Each unloading fork of our sheet loader has a row of tines, all held at one end by a beam. That beam is yours. Along it sit 31 tines, 25 mm wide at 90 mm pitch, welded under it and reaching about 920 mm out to one side. Two arms carry the beam, 765 mm from its middle on one fork and 855 mm on the other. They run above the tines and end beside the beam: each is welded to a 10 mm cleat on the beam's side, and a gusset on the beam's top backs the cleat. The arms' underside is 110 mm above the tines' tops.

Half a 500 kg sheet lies on each fork, with its centre 590 mm from the beam's middle line. All tine tips should stay level within a few millimetres, since they slide between the slats of a cutting table. The forks ride on the lifted head, so weight counts. Two forks per loader, 120 beams a year.

Twist is the problem here, not bending. Half the sheet is 2.45 kN, and at 590 mm it turns the beam with 1.45 kN m. With the arms at 855 mm, about 440 N m of that reaches each arm from the inner tines.

A closed section resists this well, so the beam is a plain hollow section, 70 x 110 x 2.5 mm in S355. The shear stress is 440 N m / (2 x 67.5 x 107.5 x 2.5) = 12 MPa. The middle turns by about 0.0016 rad against the arms, which lowers the tips there by 1.5 mm. An open channel with the same wall has only about a thousandth of the torsion constant.

The 110 mm height brings the beam's top level with the arms' underside, so the gussets stand on it and no packing is needed. The 70 mm width gives each tine a good length of weld. Sawn to 2800 mm, the beam reaches 37.5 mm past the outermost tines and needs no machining.

The part in build123d (millimetres):

```python
"""Fork beam."""

from build123d import *

FORK_BEAM = (70, 110, 2.5)
FORK_LENGTH = 2800


def box_tube(section, length, along):
    """Hollow section (width, height, wall) with corners of twice the wall, centred on the origin."""
    width, height, wall = section
    with BuildSketch({"X": Plane.YZ, "Y": Plane.XZ, "Z": Plane.XY}[along].offset(-length / 2)) as outline:
        RectangleRounded(width, height, 2 * wall)
        RectangleRounded(width - 2 * wall, height - 2 * wall, wall, mode=Mode.SUBTRACT)
    extrude(outline.sketch, amount=length)


section = FORK_BEAM
length = FORK_LENGTH
along = "X"

with BuildPart() as tube:
    box_tube(section, length, along)

result = tube.part
```
